The undriven wheels of a container crane bolt to a ring on their hub, and this ring is the part to design. Measured along the axle from the hub's 296 mm shoulder, a nose of 280.8 mm diameter runs out 46 mm; the wheel's disc, 16 mm thick with a 281 mm bore, is centred on the last 16 mm of it. Ten M24 × 45 bolts of grade 10.9 on a 335 mm circle come in from outside, and nothing behind the ring can be reached with a spanner. Each wheel carries up to 17.5 t, with the tyre's middle 100 mm inboard of the disc's seat, outdoors in salt air. The rim leaves 590 mm of room. We need 800 a year, and our lathe swings only 300 mm.

The ring passes 172 kN from ten bolts into the hub. It needs more than 300 mm of diameter, so I cut it from S355 plate and weld it against the shoulder. The nose leaves 46 − 16 = 30 mm for it, and that is the plate's thickness.

Since no nut can be held behind, the ten holes are tapped M24 right through. A 45 mm bolt reaches 29 mm into them, 1.2 diameters. Preloaded to 0.7 × 1,000 MPa × 353 mm² = 247 kN each, they hold 370 kN by friction at 0.15, twice the wheel's load, so the bolts don't work in shear.

The outside is 390 mm, which leaves 15.5 mm of steel beyond the threads. The bore is 281.2 mm: 0.4 mm of play lets the ring slip over the nose for welding and still leaves 15 mm inside the threads.

The part in build123d (millimetres):

```python
"""Hub flange. Welded against the hub's shoulder; takes the ten wheel bolts.

z = 0 is the middle of its thickness, 15 mm out from the shoulder.
"""

import math
from build123d import *

def ring_of(d, count, start=0):
    """Points evenly spaced on a circle."""
    return [polar_point(d / 2, start + 360 * k / count) for k in range(count)]


def polar_point(r, angle):
    return r * math.cos(math.radians(angle)), r * math.sin(math.radians(angle))


WELD_GAP = 0.4
RIM_T = 16
HUB_X, HUB_FACE, HUB_FLANGE_D, HUB_FLANGE_T = 420, 640, 390, 30
WHEEL_BOLTS, WHEEL_PILOT = ring_of(335, 10), 281  # the bolt circle and centre bore of ISO 4107
HUB = [(250, 140), (296, HUB_FACE - HUB_FLANGE_T - HUB_X - 140), (WHEEL_PILOT - 0.2, HUB_FLANGE_T + RIM_T)]


def holes(d, places):
    """Round holes in the sketch."""
    with Locations(*places):
        Circle(d / 2, mode=Mode.SUBTRACT)


def annulus(d, bore):
    Circle(d / 2)
    Circle(bore / 2, mode=Mode.SUBTRACT)


with BuildPart() as piece:
    with BuildSketch():
        annulus(HUB_FLANGE_D, HUB[-1][0] + WELD_GAP)
        holes(24, WHEEL_BOLTS)
    extrude(amount=HUB_FLANGE_T / 2, both=True)

result = piece.part
```
